Design the tray under the electronics housing of an indoor robot base; two a year. Datum: centre of the deck's top face, x rearward, z up.

The deck has M3 threads at (38, ±121) and (−66, ±100), shared with the housing. The housing is 216 × 256 mm at its foot, which stands at z 3, with 2 mm walls. It must lift off with no lead attached, yet a rocker switch (19.2 × 12.9 cut-out, y −30, z 23) and an M8 charging socket (y 5, z 23) face out at x 108. The housing's wall is open there from the foot up, from y −48.3 to 18.3 and 32.3 mm high.

Carry a board with holes at x −72, −12, 48 and y 15, −75; modules with holes at (−50, 104), (10, 104), (86, 28), (86, 80); and a soft 620 g battery, 145 × 50 mm, centred at (−12, 60), with 3 mm of foam around and below. Leads rise at all four corners and at (28, 102); the corner leads need strain relief.

The housing has to come off free of leads, so switch and socket belong on the tray. A 2 mm panel stands up at x 108, 66 mm wide and 32 high, with three gussets behind it against the push of a thumb or plug.

I print the tray flat in PETG, bosses up; only the panel's openings need supports. The floor is 3 mm thick, to match the housing's foot, and the housing's four screws clamp it through 3.4 mm holes.

The battery's cradle is 151 × 56 mm inside, which leaves 3 mm for foam on each side. Its pocket goes down to a 1 mm floor, and its 2 mm walls rise to z 11. Ten bosses, 7 mm across with 2.4 mm pilot holes, hold board and modules 6 mm above the floor. A 10 mm post at each corner takes a cable tie, so a pull on a lead doesn't reach its plug. The lead at (28, 102) passes an 11 mm hole.

The part in CadQuery (millimetres):

```python
"""Box floor, with z = 0 on the deck's top. DECK_TOP, BOX_LOW, TIE_Z, CONTROLLER_Z, CRADLE_Z and the z of switch and jack count from the ground, 127 lower."""

import math
import cadquery as cq

CORNERS = (225, 315, 45, 135)  # a bearing from the middle toward each corner
DECK_TOP = 127
CABLE_HOLE_D = 10
CLEAR = {2.2: 2.5, 2.5: 2.7, 2.9: 3.2, 3: 3.4, 4: 4.5, 5: 5.5}  # clearance holes
PILOT = {2: 1.6, 2.2: 1.9, 2.9: 2.4}  # for thread-forming screws
WALL = 2
BOX_X = 108
BOX_Y = 128
BOX_FLOOR_T = 3
BOX_LOW = DECK_TOP + BOX_FLOOR_T
BOX_SCREWS = [(38, 121), (-66, 100)]
TIE_POST = (87.5, 103)
POST_D = 10
TIE_Z = 142
STOP_LEAD_AT = (28, 102)
SWITCH_AT, BOX_JACK_AT = (-30, 150), (5, 150)  # y and z on the rear panel
REAR_PANEL_Y, REAR_PANEL_H = (-48, 18), 32  # it stands on the floor, so that the box lifts off with no lead on it
CONTROLLER_AT = (-12, -30)
CONTROLLER_Z = BOX_LOW + 6
CONTROLLER_SCREWS = [(-60, 45), (60, 45), (0, 45)]
LIPO_AT, LIPO_SIZE, LIPO_ROOM, CRADLE_Z = (-12, 60), (145, 50, 40), 3, DECK_TOP + 1  # foam fills that room on all six sides, and lets it swell
LINER_H = 10
CONVERTER_AT = (-20, 104)
CONVERTER_PITCH = 60
REGULATOR_AT = (86, 54)
REGULATOR_PITCH = 52


def polar(r, degrees):
    return r * math.cos(math.radians(degrees)), r * math.sin(math.radians(degrees))


def both(points):
    """The points and their twins across y = 0."""
    return [(x, side * y) for x, y in points for side in (1, -1)]


def about(middle, size):
    return middle - size / 2, middle + size / 2


def block(x, y, z):
    """A box between the spans x, y and z."""
    return cq.Workplane("XY", origin=(x[0], y[0], z[0])).box(x[1] - x[0], y[1] - y[0], z[1] - z[0], centered=False)


def rounded(at, length, width, r, z):
    """A plate with round corners, its middle at a point, over the span z."""
    return block(about(at[0], length), about(at[1], width), z).edges("|Z").fillet(r)


def posts(points, d, z):
    """Upright bosses, or holes, over the span z."""
    return cq.Workplane("XY", origin=(0, 0, z[0])).pushPoints(points).circle(d / 2).extrude(z[1] - z[0])


TIE_POSTS = [(math.copysign(TIE_POST[0], x), math.copysign(TIE_POST[1], y)) for x, y in (polar(1, corner) for corner in CORNERS)]
CONTROLLER_POINTS = [(CONTROLLER_AT[0] + x, CONTROLLER_AT[1] + y) for x, y in both(CONTROLLER_SCREWS)]
CONVERTER_POINTS = [*[(x, CONVERTER_AT[1]) for x in about(CONVERTER_AT[0], CONVERTER_PITCH)], *[(REGULATOR_AT[0], y) for y in about(REGULATOR_AT[1], REGULATOR_PITCH)]]
CRADLE = (LIPO_SIZE[0] + 2 * LIPO_ROOM, LIPO_SIZE[1] + 2 * LIPO_ROOM)

top, panel_top = CONTROLLER_Z - DECK_TOP, BOX_FLOOR_T + REAR_PANEL_H
floor_z = (0, BOX_FLOOR_T)

floor = (
    rounded((0, 0), 2 * BOX_X - 40, 2 * BOX_Y - 18, 30, floor_z)
    .union(posts(both(BOX_SCREWS), 12, floor_z))
    .union(rounded((0, LIPO_AT[1] - 2), 2 * BOX_X - 2, CRADLE[1] + 10, 3, floor_z))  # the box's walls stand on the ends of this strip
    .union(block((BOX_X - 30, BOX_X), REAR_PANEL_Y, floor_z))
)
for x in (-30, 30):
    floor = floor.cut(rounded((CONTROLLER_AT[0] + x, CONTROLLER_AT[1]), 46, 70, 6, floor_z))
floor = floor.cut(rounded((0, -BOX_Y + 26), 50, 22, 6, floor_z))  # room below the USB lead, which comes in at the housing's foot
tie_feet = (
    cq.Workplane("XY")
    .pushPoints([(x - math.copysign(POST_D, x), y) for x, y in TIE_POSTS])
    .slot2D(3 * POST_D + 1, POST_D + 1)
    .extrude(BOX_FLOOR_T)
)
floor = (
    floor.union(tie_feet)
    .cut(posts([STOP_LEAD_AT], CABLE_HOLE_D + 1, floor_z))
    .union(posts(TIE_POSTS, POST_D, (BOX_FLOOR_T, TIE_Z + 5 - DECK_TOP)))
)

# the battery's cradle
floor = floor.union(rounded(LIPO_AT, CRADLE[0] + 4, CRADLE[1] + 4, 3, (BOX_FLOOR_T, CRADLE_Z + LINER_H - DECK_TOP)))
floor = floor.cut(block(about(LIPO_AT[0], CRADLE[0]), about(LIPO_AT[1], CRADLE[1]), (CRADLE_Z - DECK_TOP, panel_top)))

floor = floor.union(block((BOX_X - WALL, BOX_X), REAR_PANEL_Y, (BOX_FLOOR_T, panel_top)))
for y in (REAR_PANEL_Y[0] + 1, (SWITCH_AT[0] + BOX_JACK_AT[0]) / 2, REAR_PANEL_Y[1] - 1):  # gussets
    gusset = (
        cq.Workplane("XZ", origin=(0, y, 0))
        .polyline([(BOX_X - 16, BOX_FLOOR_T), (BOX_X - WALL, BOX_FLOOR_T), (BOX_X - WALL, panel_top), (BOX_X - 4, panel_top)])
        .close()
        .extrude(1, both=True)
    )
    floor = floor.union(gusset)

# main switch and charging jack
panel_holes = (
    cq.Workplane("YZ", origin=(BOX_X, 0, 0))
    .moveTo(SWITCH_AT[0], SWITCH_AT[1] - DECK_TOP)
    .rect(19.2, 12.9)
    .moveTo(BOX_JACK_AT[0], BOX_JACK_AT[1] - DECK_TOP)
    .circle(8.3 / 2)
    .extrude(-WALL)
)
floor = (
    floor.cut(panel_holes)
    .union(posts(CONTROLLER_POINTS + CONVERTER_POINTS, 7, (BOX_FLOOR_T, top)))
    .cut(posts(CONTROLLER_POINTS + CONVERTER_POINTS, PILOT[2.9], (0, top)))
    .cut(posts(both(BOX_SCREWS), CLEAR[3], floor_z))
)

result = floor
```
